A 2.4 mm signal cable has to cross the outside of a motor from the gearbox to the rear housing, protected from knocks and chips. Two facing round seats of 22.4 mm bore, with their floors 289 mm apart, hold the conduit; at each end a rubber bush with a 2.5 mm rim lies between conduit and floor and should be squeezed to 2.1 mm. It stays in plain view on the machine, among oily hands, and 300 are wanted a year.

Standard 7/8 inch tube, 22.225 mm outside, slips into the 22.4 mm seats as bought, so nothing has to be turned. The only machining is a saw cut at each end.

The length follows from the bushes: 289 − 2 × 2.1 = 284.8 mm. Each rim is then pressed by 0.4 mm, which stops rattle and keeps chips out. It also takes up small errors in the saw cut.

The material is stainless steel 304 with a 1.2 mm wall. It needs no paint that hands and tools would wear off, and it is polished because it is seen. The bore is 19.8 mm, far more than the cable needs.

The model, in CadQuery:

```python
"""Wire tube."""

import cadquery as cq

FLANGE_END = 290
REAR_X = 563
TUBE_D = 22.225
TUBE_WALL = 1.2
TUBE_SEAT_X = FLANGE_END - 7
TUBE_SEAT_END = REAR_X + 9
BUSH_GAP = 2.1
TUBE_X, TUBE_END = TUBE_SEAT_X + BUSH_GAP, TUBE_SEAT_END - BUSH_GAP
bore_d = TUBE_D - 2 * TUBE_WALL
outside = TUBE_D
length = TUBE_END - TUBE_X

tube = cq.Workplane("XY").circle(outside / 2).circle(bore_d / 2).extrude(length)

result = tube
```
